A vibratory bowl delivers brass bodies to two lanes at once. Please design the piece that splits its outlet channel.

Take the bowl's axis as datum. The channel is a flat ledge between an inner wall at radius 132 and an outer wall at radius 163. It runs round the bowl, then leaves straight along a tangent for 110 mm. The bodies lie lengthwise, 17 mm long with a 10 mm collar, and lean on the outer wall. In the straight, each lane has a slot 8.3 mm wide in the ledge, centred 137.25 and 157.75 from the axis. There the bodies swing down and hang.

From 60° to 110° before the straight, the inner wall has an opening through which surplus bodies fall back. The outer lane should fill first and its overflow go to the inner one. Everything shakes at 100 Hz. Six a year.

Each lane needs the collar plus 0.5 mm of play, so 10.5 mm. That leaves a divider 10 mm wide, from radius 142.5 to 152.5, which stays 1.1 mm clear of both slots. It follows the curve and then the whole 110 mm of the straight.

Bodies arrive along the outer wall, so the outer face keeps its radius right to the tip and the outer lane has one width throughout. Only the inner face tapers. From 65° to 105° before the straight, the nose narrows from 10 to 1 mm. It leads what the full outer lane refuses toward the inner lane, and it lies beside the opening for what neither can take.

It is 5 mm high, level with the middle of a lying collar, which is enough to steer it. I laser cut it from 5 mm stainless plate, tumble and polish it, and TIG weld it to the ledge from below, through the ledge's 2 mm. No bead may stand in a lane: a hanging collar lies flat on the ledge, with only 0.25 mm on each side.

The model, in OpenSCAD:

```openscad
// Body divider.

$fn = 360;

body_d = 10;
bowl_play = 0.5;
pot = 130;
tongue = 110;
bowl_t = 2;
channel = 31;  // round the pot, with a lane along each wall
divider_t = 5;
divider_nose = [65, 105];

middle = pot + bowl_t + channel / 2;
half = channel / 2 - body_d - bowl_play;
inner = middle - half;
outer = middle + half;
root = divider_nose[0];
tip = divider_nose[1];
step = 360 / $fn;

function polar(radius, angle) = radius * [cos(angle), sin(angle)];
function back(radius, angle) = polar(radius, 90 + angle);

// centre of the circle through three points
function centre(a, b, c) =
    let (p = b - a, q = c - a)
    a + [q.y * (p * p) - p.y * (q * q), p.x * (q * q) - q.x * (p * p)] / (2 * cross(p, q));

// points from a through b to c, for arcs under half a turn
function arc(a, b, c) =
    let (
        m = centre(a, b, c),
        u = a - m,
        v = c - m,
        start = atan2(u.y, u.x),
        sweep = atan2(cross(u, v), u * v),
        n = ceil(abs(sweep) / step)
    )
    [for (i = [0:n]) m + polar(norm(u), start + sweep * i / n)];

module divider() {
    linear_extrude(divider_t)
        polygon(concat(
            [[tongue, inner], [tongue, outer]],
            [for (a = [0:step:tip]) back(outer, a)],
            arc(back(outer - 1, tip), back(middle - half / 3, (root + tip) / 2), back(inner, root)),
            [for (a = [root - step:-step:0]) back(inner, a)]
        ));
}

divider();
```
